The hose of a welding torch hangs from a boom above its carriage, and this piece holds the boom up. Zero is the middle of its lower edge on the drive housing's upright face. There it meets four M5 threads, 11 mm to either side, at heights of 8 and 25 mm. At the top an angle bracket is bolted on with one M10 screw, 112 mm up and 4 mm to the left, its face 38 mm out from the housing's. The hose pulls down with 30 N, 168 mm from that bracket's face, toward the housing. A carrying grip 24 mm thick ends 10 mm out from the housing's face at a height of 86 mm, and a gloved hand must pass round its end. Build 300 a year for a workshop with spatter.

The bracket's face lies 38 mm out from the foot's, so a flat strip won't do. One strip of S355, 36 × 4 mm, is laser-cut and bent twice with an inner radius of 4 mm.

The crank lies between heights of 45 and 50 mm. That is above the foot's screws and below the grip, so 28 mm remain between the grip's end and the mast. But the fingers close under the grip, where a gloved finger needs about 25 mm. A crank between 47 and 65 mm would come within 19 mm of the grip's lower edge; this lower and flatter one leaves just under 26 mm. Within the crank the edges also run 4 mm to the left, which keeps the M10 hole in the middle of the strip.

Taken to the strip's middle, the hose bends the mast with 30 N × 170 mm = 5.1 N m. At the 11 mm hole, 25 × 4 mm of strip remains, with a section modulus of 67 mm³: 76 MPa of 355.

The strip ends at 138 mm with its corners cut by 4 mm. Powder coating keeps off rust.

CAD program (FreeCAD, mm):

```python
"""Mast."""

import FreeCAD as App
import Part
from FreeCAD import Vector

X, Y = Vector(1, 0, 0), Vector(0, 1, 0)
UPRIGHT_SCREWS_X, UPRIGHT_SCREWS_Z = (12, 34), (45, 62)  # in the housing's own measures, where UPRIGHT_FOOT is this piece's zero
STRIP_W, STRIP_T, STRIP_R = 36, 4, 4
UPRIGHT_FOOT = Vector(sum(UPRIGHT_SCREWS_X) / 2, 0, 37)
MAST_LINE = [(-2, 0), (-2, 45), (-40, 50), (-40, 138)]  # the crank is low and flat, for gloved fingers under the grip
MAST_SHIFT, MAST_BOLT_Z = -4, 112
CLEARANCE = {3: 3.4, 4: 4.5, 5: 5.5, 6: 6.6, 8: 9, 10: 11}


def outline(points):
    return Part.Face(Part.makePolygon([*points, points[0]]))


def bent(line, t, r):
    """The section of a strip t thick, bent along its middle line in (y, z) with the inner radius r."""
    points = [Vector(0, *p) for p in line]
    normals = [X.cross((b - a).normalize()) for a, b in zip(points, points[1:])]
    sides, starts, ends = [], [], []
    for way in (1, -1):
        side = []
        at = points[0] + normals[0] * (way * t / 2)
        starts.append(at)
        for k in range(1, len(points) - 1):
            m, n = normals[k - 1], normals[k]
            inward = 1 if m.cross(n).x > 0 else -1
            centre = points[k] + (m + n) * (inward * (r + t / 2) / (1 + m.dot(n)))
            radius = inward * (r if way == inward else r + t)
            a, b = centre - m * radius, centre - n * radius
            middle = centre - (m + n).normalize() * radius
            side.append(Part.LineSegment(at, a).toShape())
            side.append(Part.Arc(a, middle, b).toShape())
            at = b
        end = points[-1] + normals[-1] * (way * t / 2)
        side.append(Part.LineSegment(at, end).toShape())
        ends.append(end)
        sides.append(side)
    foot, head = Part.LineSegment(*starts).toShape(), Part.LineSegment(*ends).toShape()
    return Part.Face(Part.Wire([*sides[0], head, *sides[1][::-1], foot]))


def punch(shape, places, d, depth):
    """Holes at (x, z), from y = 0 toward -y."""
    return shape.cut([Part.makeCylinder(d / 2, depth, Vector(x, 0, z), Y * -1) for x, z in places])


UPRIGHT_HOLE_PLACES = [(x - UPRIGHT_FOOT.x, z - UPRIGHT_FOOT.z) for x in UPRIGHT_SCREWS_X for z in UPRIGHT_SCREWS_Z]

half, top = STRIP_W / 2, MAST_LINE[-1][1]
low, high = (Vector(0, *p) for p in MAST_LINE[1:3])
run = (high - low).Length
along = (high - low).normalize()
normal = X.cross(along)
edge = [(0, -top), (0, 6), (MAST_SHIFT, run - 6), (MAST_SHIFT, top)]

mast = bent(MAST_LINE, STRIP_T, STRIP_R).translated(X * -STRIP_W).extrude(X * (2 * STRIP_W))
corners = [*[(x + half, v) for x, v in edge], *[(x - half, v) for x, v in edge[::-1]]]
plan = outline([low + X * x + along * v for x, v in corners])
mast = mast.common(plan.translated(normal * -top).extrude(normal * (2 * top))).removeSplitter()
mast = mast.makeChamfer(4, [e for e in mast.Edges if e.CenterOfMass.z > top - 0.01 and abs(e.Length - STRIP_T) < 0.01])
mast = punch(mast, UPRIGHT_HOLE_PLACES, CLEARANCE[5], STRIP_T)
mast = punch(mast, [(MAST_SHIFT, MAST_BOLT_Z)], CLEARANCE[10], top)

result = mast
Part.show(result)
```
